Users of a jack stand must read its safety instructions, above all to centre the load, each time they set it on the floor. This part carries that text. It goes on the flat outer face of the stand's lower rail, which is powder-coated steel, 37.5 mm tall and about 170 mm wide at its narrower upper edge. The face slopes back 22.5 degrees from upright.

It is applied by hand as the last step of assembly and has to last in damp, oily garages. One goes on each stand, 40,000 a year.

The text needs all the area that the rail can give, with a margin for placing by hand. A rectangle of 143 x 33 mm fits the 37.5 mm rail with 4.5 mm to spare in height and keeps well clear of the sloping ends.

Self-adhesive PVC film, 0.2 mm thick, suits damp and oil better than paper, and it sticks to a flat coated face without holes or rivets that would break the coat. It is die cut, since a simple steel-rule die makes this outline in one stroke. The corners are rounded 1 mm, because a sharp corner is the first place to lift.

The model, in CadQuery:

```python
"""Warning label."""

import cadquery as cq

FILM_T, LABEL_R = 0.2, 1
WARNING_LABEL = (143, 33, 14)


def label(width, height):
    return (
        cq.Workplane("XY")
        .rect(width, height)
        .extrude(FILM_T)
        .edges("|Z")
        .fillet(LABEL_R)
    )


result = label(*WARNING_LABEL[:2])
```
